This is the floor of a racing quadcopter's body; the rest is built up on it. Datum: craft centre, X right, Y to the nose, mm.

On its top lie:
- four arm roots, filling the middle out to about 27 from the centre, with M3 bolts at (±8.5, ±6.8) and (±15.25, ±15.25);
- eight M3 standoffs, 5 across flats, at X ±15.25, Y 77.7, 37.7, -27.7 and -82;
- a video transmitter on M3 screws at X ±15.25, Y -38.5 and -69;
- a receiver, 18 by 11, taped down at Y 31;
- two upright camera plates, 1.5 thick, at X ±10.25, each with tabs 6 long and 1.5 deep centred at Y 74 and 49.5.

All screws come from below. The propellers sweep to within 23 of the centreline. In a fall an arm can bring 147 N, acting 130 from the centre. Outdoor use, and every gram counts. 2,000 a year.

The plate has to tie the arms together at the middle and only locate light parts at nose and tail. I rout it from 1.5 mm 7075-T6, whose yield near 500 MPa allows such a thin sheet, and anodise it. At 2,000 a year routing needs no blanking die.

It is 171 mm long and 40 mm wide, which leaves 3 mm to the propellers and 3.15 mm of metal beside the outer holes. Between Y -38 and 38, where the arms press, it has bolt holes but no windows. Mass comes out elsewhere: two eight-sided windows at Y 46 and 65, two more under the transmitter, and sides cut in between the standoffs.

Twenty 3.2 mm holes clear the M3 screws. The four tab slots are 7.15 by 1.6 mm. A cutter leaves round ends, and the extra length lets a square 6 mm tab in with 0.1 mm of play.

The part in FreeCAD (millimetres):

```python
"""Bottom plate."""

import math
import FreeCAD as App
import Part
from FreeCAD import Vector

CORNERS = [(1, -1), (1, 1), (-1, 1), (-1, -1)]  # rear right, front right, front left, rear left
CHEEK_T = 1.5
PLATE_T = 1.5
POST = 30.5 / 2  # standard 30.5 mm square of M3 holes
STANDOFF_ROWS = (77.7, 37.7, -27.7, -82)
M3_CLEAR = 3.2
VTX_Y = -53.75
ARM_BOLT = (8.5, 6.8)
STANDOFFS = [(s * POST, y) for y in STANDOFF_ROWS for s in (-1, 1)]
STACK_POSTS = [(a * POST, b * POST) for a, b in CORNERS]
ARM_BOLTS = [(a * ARM_BOLT[0], b * ARM_BOLT[1]) for a, b in CORNERS]
VTX_POSTS = [(x, VTX_Y + y) for x, y in STACK_POSTS]
CORNER_R, WINDOW_R = 2, 1.3
BOTTOM_EDGE = [(1.5, 85), (10, 82), (17.3, 82, 3), (20, 79.3, 3), (20, 73), (16, 69), (16, 46), (20, 42),
               (20, 9), (15.5, 4), (15.5, -4), (20, -9), (20, -42), (17.5, -45), (17.5, -63), (20, -66),
               (20, -83.5, 3), (17.5, -86, 3), (10, -86), (6, -77, 3)]
BOTTOM_EYES, BOTTOM_EYE_L, BOTTOM_EYE_W = (46, 65), 15, 10
BOTTOM_WINDOW = [(4, -38.5), (11, -43), (11, -64), (4, -68.5)]
CAMERA_W = 19
CHEEK_X = (CAMERA_W + CHEEK_T) / 2
TAB_ROWS = (74, 49.5)
TAB_L = 6
TAB_SLOT_L, TAB_SLOT_W = TAB_L + 1.15, CHEEK_T + 0.1  # the round ends leave a square tab 0.1 of play


def both_sides(half):
    """A right half, closed by its mirror image."""
    return half + [(-x, *rest) for x, *rest in reversed(half)]


def pair(x, y):
    return [(x, y), (-x, y)]


def outline(corners, radius=CORNER_R):
    """A polygon with rounded corners."""
    points = [Vector(corner[0], corner[1], 0) for corner in corners]
    arcs = []
    for i, corner in enumerate(corners):
        size = (*corner, radius)[2]
        point = points[i]
        back = (points[i - 1] - point).normalize()
        ahead = (points[(i + 1) % len(points)] - point).normalize()
        half_angle = back.getAngle(ahead) / 2
        setback = size / math.tan(half_angle)
        middle = point + (back + ahead).normalize() * (size / math.sin(half_angle) - size)
        arcs.append((point + back * setback, middle, point + ahead * setback))
    edges = []
    for arc, following in zip(arcs, arcs[1:] + arcs[:1]):
        edges.append(Part.Arc(*arc).toShape())
        edges.append(Part.LineSegment(arc[2], following[0]).toShape())
    return Part.Face(Part.Wire(edges))


def eye(length, width, nose):
    """An eight-sided window, long in Y, whose ends narrow to the nose's width."""
    shoulder = length / 2 - (width - nose) / 2
    return outline(both_sides([(nose / 2, length / 2), (width / 2, shoulder), (width / 2, -shoulder), (nose / 2, -length / 2)]))


def slot(length, width):
    """A round-ended slot, long in Y."""
    r = width / 2
    y = length / 2 - r
    return Part.Face(Part.Wire([
        Part.LineSegment(Vector(r, -y, 0), Vector(r, y, 0)).toShape(),
        Part.Arc(Vector(r, y, 0), Vector(0, y + r, 0), Vector(-r, y, 0)).toShape(),
        Part.LineSegment(Vector(-r, y, 0), Vector(-r, -y, 0)).toShape(),
        Part.Arc(Vector(-r, -y, 0), Vector(0, -y - r, 0), Vector(r, -y, 0)).toShape(),
    ]))


TAB_SLOTS = [p for y in TAB_ROWS for p in pair(CHEEK_X, y)]

plate = outline(both_sides(BOTTOM_EDGE)).extrude(Vector(0, 0, PLATE_T))

windows = [eye(BOTTOM_EYE_L, BOTTOM_EYE_W, 3).translated(Vector(0, y, 0)) for y in BOTTOM_EYES]
windows += [slot(TAB_SLOT_L, TAB_SLOT_W).translated(Vector(x, y, 0)) for x, y in TAB_SLOTS]
for side in (1, -1):
    windows.append(outline([(side * x, y) for x, y in BOTTOM_WINDOW], WINDOW_R))

cutters = [window.extrude(Vector(0, 0, PLATE_T)) for window in windows]
cutters += [Part.makeCylinder(M3_CLEAR / 2, PLATE_T, Vector(x, y, 0))
            for x, y in STANDOFFS + STACK_POSTS + ARM_BOLTS + VTX_POSTS]

result = plate.cut(cutters)
Part.show(result)
```
